- Fixed front wall behind a heated printer's door and the service hatch above it.
- Datum: x from the left column's edge, y back from the printer's front, z from its underside.
- Room: x 0 to 512, up to the right pillar; z from the floor sheet at 1.5 to the hatch's underside at 848. A frame tube's front face is at y 51.5.
- The door's seal, 6 mm wide, needs a flat face at y 14.
- Doorway lining: 444 x 487 mm inside, centred at (256, 324.5). A 430 mm wide glass at z 154 comes out with a 400 mm high print.
- Hatch: hands reach the print heads through at least 440 x 180 mm round (256, 712).
- Magnet lock at (16, 313.5): body 20 x 66 mm behind the wall, M4 screws at z ±26. Its 16 x 40 mm pole stands 2.5 mm off the body and ends at y 13. Pull: 300 N forward.
- Hatch switch: M3 at x 13, z 630 and 640.
- Cable grommets for 12 mm holes: (13, 668) in the face; y 41, z 410 in the left side.
- 60 a year.

Door seal, lock and hatch switch all need one flat face at the same depth, so I cut them into a single sheet: 1.5 mm DC01, laser-cut, bent once, welded in and powder coated.

The face is 512 mm wide. At its left edge a 37.5 mm flange runs back to the frame tube. It stiffens the narrow strip that holds the lock, and the lock's cable passes through it.

The doorway leaves 7 mm on each side of the 430 mm glass. Its upper edge at z 568 is 414 mm above the lowered glass, 14 mm more than the tallest print. The hatch opening above is 460 x 200 mm, with 44 mm of sheet left between the two.

The lock's slot is 16.6 x 40.6 mm. The body behind it is 66 mm tall, so the 300 N pull presses it against the sheet and not on its screws. With 1.5 mm sheet the pole stands 1 mm proud of the face, where the door's plate meets it.

The top ends at z 846, 2 mm below the hatch.

The model, in build123d:

```python
"""Jamb. Here x counts from the printer's left side, so the left column's edge lies at x 312."""

from build123d import *

BEVEL_Y = 50
H = 850
COLUMN_W, PILLAR_X = 312, 824
XC = (COLUMN_W + PILLAR_X) / 2
T = 1.5
FRAME_Y = BEVEL_Y + T
JAMB_Y = 14
DOOR_Z = 313.5
DOORWAY = (444, 487)
DOORWAY_Z = 324.5
LOCK_X = 328
LOCK_HOLES = (-26, 26)
LOCK_POLE = (16, 40)
HATCHWAY = (460, 200)
HATCHWAY_Z = 712
HATCH_SWITCH = (325, 620)
SENSOR_HOLES = (10, 20)
GROMMET_HOLE = 12
JAMB_WAY = (41, 410)
HATCH_WAY = (HATCH_SWITCH[0], HATCH_SWITCH[1] + 48)
CLEAR = {2: 2.4, 3: 3.4, 4: 4.5, 5: 5.5, 6: 6.6, 8: 9, 10: 11}
X, Y, Z = Vector(1, 0, 0), Vector(0, 1, 0), Vector(0, 0, 1)
AXES = {"x": X, "y": Y, "z": Z}
CUT = Mode.SUBTRACT


def raise_sketch(axis, sketch, span, mode=Mode.ADD):
    """Extrudes a sketch along an axis, between two levels."""
    plane = {"x": Plane.YZ.offset(min(span)), "y": Plane.XZ.offset(-min(span)), "z": Plane.XY.offset(min(span))}[axis]
    extrude(plane.location * sketch, amount=max(span) - min(span), dir=AXES[axis], mode=mode)


def pad(axis, size, r, places, span, mode=Mode.ADD):
    """Rectangles with round corners."""
    with BuildSketch(mode=Mode.PRIVATE) as outline:
        with Locations(*places):
            RectangleRounded(*size, r) if r else Rectangle(*size)
    raise_sketch(axis, outline.sketch, span, mode)


def rod(axis, d, places, span, mode=Mode.ADD):
    with BuildSketch(mode=Mode.PRIVATE) as outline:
        with Locations(*places):
            Circle(d / 2)
    raise_sketch(axis, outline.sketch, span, mode)


def drill(axis, d, places, span):
    rod(axis, d, places, span, CUT)


def fold(axis, corners, span, t=T, r=None):
    """Bent sheet. The corners run along one face, with the metal on their left; r is the inside radius, t if left out."""
    r = r or t
    near = [Vector(c) for c in corners]
    lefts = [Z.cross(b - a).normalized() for a, b in zip(near, near[1:])]
    mitres = [(a + b) / (1 + a.dot(b)) for a, b in zip(lefts, lefts[1:])]
    far = [p + way * t for p, way in zip(near, [lefts[0], *mitres, lefts[-1]])]
    with BuildSketch(mode=Mode.PRIVATE) as section:
        Polygon(*((p.X, p.Y) for p in near + far[::-1]), align=None)
        for p, q, a, b in zip(near[1:], far[1:], lefts, lefts[1:]):
            outer, inner = (p, q) if a.cross(b).Z > 0 else (q, p)
            fillet(section.vertices().sort_by_distance(inner)[0], r)
            fillet(section.vertices().sort_by_distance(outer)[0], r + t)
    raise_sketch(axis, section.sketch, span)


HATCH_SWITCH_HOLES = [(HATCH_SWITCH[0], HATCH_SWITCH[1] + k) for k in SENSOR_HOLES]

face = (JAMB_Y, JAMB_Y + T)
with BuildPart() as jamb:
    fold("z", [(COLUMN_W, FRAME_Y), (COLUMN_W, JAMB_Y), (PILLAR_X, JAMB_Y)], (T, H - 4))
    pad("y", DOORWAY, 0, [(XC, DOORWAY_Z)], face, CUT)
    pad("y", HATCHWAY, 10, [(XC, HATCHWAY_Z)], face, CUT)
    pad("y", tuple(v + 0.6 for v in LOCK_POLE), 2, [(LOCK_X, DOOR_Z)], face, CUT)
    drill("y", CLEAR[4], [(LOCK_X, DOOR_Z + z) for z in LOCK_HOLES], face)
    drill("y", CLEAR[3], HATCH_SWITCH_HOLES, face)
    drill("y", GROMMET_HOLE, [HATCH_WAY], face)
    drill("x", GROMMET_HOLE, [JAMB_WAY], (COLUMN_W, COLUMN_W + T))

result = jamb.part
```
